A palletizing gripper hangs from a robot's tool flange. It needs a spacer between them, so that air tubes can pass and both joints can be undone.

- Robot side: ISO 9409-1-50-4-M6. Four M6 threads on 50 at 45°, a 6 mm pin hole on the same circle at 0°, a 31.5 mm recess 6 deep, face 63 across.
- The robot's wrist widens to 102 across, 14 mm above that face.
- Gripper side: a flat top with four M6 threads on 82 at 0° and 90°, and a 31.5 mm recess 4 deep.
- Distance between the two faces: 50 to 65 mm.
- Up to 110 Nm of bending, and as much twist, at the wrist's peak.
- The gripper comes off alone for cleaning.
- Every gram counts against the 20 kg payload.
- 200 a year.

Both joints are round and centred, so the part is a spool turned from 6061-T6 bar. Its faces are 59 mm apart, with a 45 mm waist for tubes and keys.

The post is 34 mm thick. At 110 Nm it bends at 110,000 / 3,860 = 28.5 MPa, and it leaves 3 mm beside the upper screw heads. The top flange is 63 x 8 mm, the foot 100 x 6 mm.

The foot would block the upper screws. Four 11 mm holes in it let their 10 mm heads and the key through from below, before the gripper is on. The gripper's own screws sit farther out on 82 mm and are reached from the side, so it comes off alone.

Spigots of 31.44 mm centre both ends, 4 mm tall above and 3 mm below. A 6 mm dowel, pressed into a hole reamed to 5.98 mm, sets the angle on the robot's flange.

The part in FreeCAD (millimetres):

```python
"""Adapter. Spool between tool flange and gripper, from z = 0 down; its foot has holes for the key of the upper screws."""

import math
import FreeCAD as App
import Part
from FreeCAD import Vector

CLEAR = {3: 3.4, 4: 4.5, 5: 5.5, 6: 6.6, 8: 9, 10: 11, 16: 17.5}
PILOT_PLAY = 0.06  # comes off the spigots of the joints
DOWEL_PRESS = 0.02  # the seat of an ISO 2338 m6 dowel is reamed this much under size where nothing else keeps the dowel in
LEAD = 0.5  # lead-in chamfer
# bolts: circle, count, size, first
TOOL_D, TOOL_RECESS, TOOL_PIN, TOOL_BOLTS = 63, 31.5, 6, (50, 4, 6, 45)  # ISO 9409-1-50-4-M6
ADAPTER_L, ADAPTER_POST, ADAPTER_FLANGE, ADAPTER_FOOT, ADAPTER_BOLTS = 59, 34, 8, 100, (82, 4, 6, 0)
ADAPTER_FOOT_T = 6


def section(*corners):
    """The half section of a turned piece, by (diameter, z) or (diameter, z, chamfer) corners."""
    places = [Vector(c[0] / 2, 0, c[1]) for c in corners]
    points = []
    for i, (corner, at) in enumerate(zip(corners, places)):
        if len(corner) > 2:
            for other in (places[i - 1], places[(i + 1) % len(places)]):
                points.append(at + (other - at).normalize() * corner[2])
        else:
            points.append(at)
    return Part.Face(Part.makePolygon(points + [points[0]]))


def polar(radius, angle, z=0):
    return Vector(radius * math.cos(math.radians(angle)), radius * math.sin(math.radians(angle)), z)


def circle_of(bolts, z=0):
    """The places of a bolt circle at height z."""
    circle, count, size, first = bolts
    return [polar(circle / 2, first + k * 360 / count, z) for k in range(count)]


def drills(places, diameter, depth):
    """Cutters for holes that go down from each place."""
    return [Part.makeCylinder(diameter / 2, depth, p, Vector(0, 0, -1)) for p in places]


foot = ADAPTER_FOOT_T - ADAPTER_L
spigot = TOOL_RECESS - PILOT_PLAY
profile = section((0, -ADAPTER_L - 3), (spigot, -ADAPTER_L - 3, LEAD), (spigot, -ADAPTER_L),
                  (ADAPTER_FOOT, -ADAPTER_L, LEAD), (ADAPTER_FOOT, foot, LEAD), (ADAPTER_POST, foot),
                  (ADAPTER_POST, -ADAPTER_FLANGE), (TOOL_D, -ADAPTER_FLANGE), (TOOL_D, 0, LEAD),
                  (spigot, 0), (spigot, 4, LEAD), (0, 4))
adapter = profile.revolve(Vector(0, 0, 0), Vector(0, 0, 1), 360)

holes = drills(circle_of(TOOL_BOLTS), CLEAR[TOOL_BOLTS[2]], ADAPTER_FLANGE)
holes += drills([Vector(TOOL_BOLTS[0] / 2, 0, 0)], TOOL_PIN - DOWEL_PRESS, ADAPTER_FLANGE)
holes += drills(circle_of(TOOL_BOLTS, foot), 11, ADAPTER_FOOT_T)
holes += drills(circle_of(ADAPTER_BOLTS, foot), CLEAR[ADAPTER_BOLTS[2]], ADAPTER_FOOT_T)

result = adapter.cut(holes).removeSplitter()
Part.show(result)
```
